A ball nut drives the carriage of a linear stage, and this part joins the two. Take the screw's axis as datum. The carriage's flat underside is 26 mm above it, with clearance holes for four M6 screws at ±12 mm along and ±29.5 mm across, and reamed holes for two 5 mm dowels at 0 and ±29.5 mm. The nut has a body 39 mm in diameter and 37 mm long, and a flange with four M5 clearance holes on a 50 mm circle, 30 degrees above and below the horizontal. The base lies 30.5 mm below the axis, and ribs under the carriage leave 86 mm of width. Thrust reaches 968 N in service and about 2.5 kN in a crash, both ways. The space is dry and enclosed. One goes into each of 400 stages a year.

Thrust acts 26 mm below the joint, so a crash tips the bracket with 2.5 kN x 26 mm = 65 N m. A length of 40 mm keeps the screw forces small: tipping over its end edge, the farther M6 pair sees about 1 kN each.

The bracket is milled from 6061-T6 bar. The top face, the dowel holes and the nut's flange face are cut in one clamping on a five-axis mill, so the nut stands square to the screw. The bore is loose and does not guide it.

The bore is 39.6 mm, 0.6 more than the nut. The nut can then centre itself on the screw before its flange is tightened. Below the bore 4.7 mm of wall remains, and 6 mm of air above the base.

Dowels are pressed into the bracket and take the position; the screws only clamp. The M6 and M5 threads pass each other with about 2.3 mm between them. The lower corners are bevelled.

The part in FreeCAD (millimetres):

```python
"""Nut bracket."""

import math
import FreeCAD as App
import Part
from FreeCAD import Vector

PITCH = {2.5: 0.45, 3: 0.5, 4: 0.7, 5: 0.8, 6: 1, 8: 1.25, 10: 1.5, 12: 1.75}  # ISO metric coarse
LEAD_IN = 0.5
# Tapped and reamed holes: d, depth, drilled
DOWEL_TIGHT = (4.98, 6, 7)
AXIS_Z = 44.5
DECK_Z = (70.5, 84.5)
NUT_D = 39
NUT_PCD = 50
NUT_ANGLES = (30, 150, 210, 330)
NUT_TAP = (5, 12, 14.5)
NUT_ROOM = NUT_D + 0.6  # the nut centres itself on the screw before its flange is tightened
BRACKET_L, BRACKET_HALF, BRACKET_LOW, BRACKET_FOOT = 40, 36, 24.5, 20
BRACKET_HOLES, BRACKET_DOWELS = [(x, y) for x in (-12, 12) for y in (-29.5, 29.5)], [(0, -29.5), (0, 29.5)]
BRACKET_TAP = (6, 14.5, 17.5)
UP = Vector(0, 0, 1)
AHEAD = Vector(1, 0, 0)


def polar(radius, degrees):
    return radius * math.cos(math.radians(degrees)), radius * math.sin(math.radians(degrees))


NUT_HOLES = [polar(NUT_PCD / 2, a) for a in NUT_ANGLES]


def both_sides(half):
    return half + [(-y, z) for y, z in reversed(half)]


def sink(d, depth, point, way=UP):
    """A flat-bottomed hole under a point, its mouth facing that way."""
    return Part.makeCylinder(d / 2, depth, point, way * -1)


def core(d):
    """The drill for a tapped or reamed hole."""
    return round(d - PITCH[d], 2) if d in PITCH else round(d - 0.2, 1)


def blind(hole, point, way=UP):
    d, depth, drilled = hole
    return [sink(d, depth, point, way), sink(core(d), drilled, point, way)]


def seat(d, depth, point, way=UP, edge=LEAD_IN):
    """A bore with a lead-in at its mouth."""
    return [sink(d, depth, point, way), Part.makeCone(d / 2 + edge, d / 2, edge, point, way * -1)]


def bracket_profile(x):
    points = both_sides([(BRACKET_FOOT, -BRACKET_LOW), (BRACKET_HALF, BRACKET_HALF - BRACKET_FOOT - BRACKET_LOW), (BRACKET_HALF, DECK_Z[0] - AXIS_Z)])
    return Part.Face(Part.makePolygon([Vector(x, y, z) for y, z in points + points[:1]]))


top = DECK_Z[0] - AXIS_Z
bracket = bracket_profile(-BRACKET_L / 2).extrude(AHEAD * BRACKET_L)

# Round the four lengthwise edges below the axis
low_edges = [e for e in bracket.Edges if abs(e.CenterOfMass.x) < 0.001 and e.CenterOfMass.z < 0]
bracket = bracket.makeFillet(3, low_edges)

holes = seat(NUT_ROOM, BRACKET_L, Vector(BRACKET_L / 2, 0, 0), AHEAD)
for y, z in NUT_HOLES:
    holes += blind(NUT_TAP, Vector(BRACKET_L / 2, y, z), AHEAD)
for x, y in BRACKET_HOLES:
    holes += blind(BRACKET_TAP, Vector(x, y, top))
for x, y in BRACKET_DOWELS:
    holes += blind(DOWEL_TIGHT, Vector(x, y, top))

result = bracket.cut(holes)
Part.show(result)
```
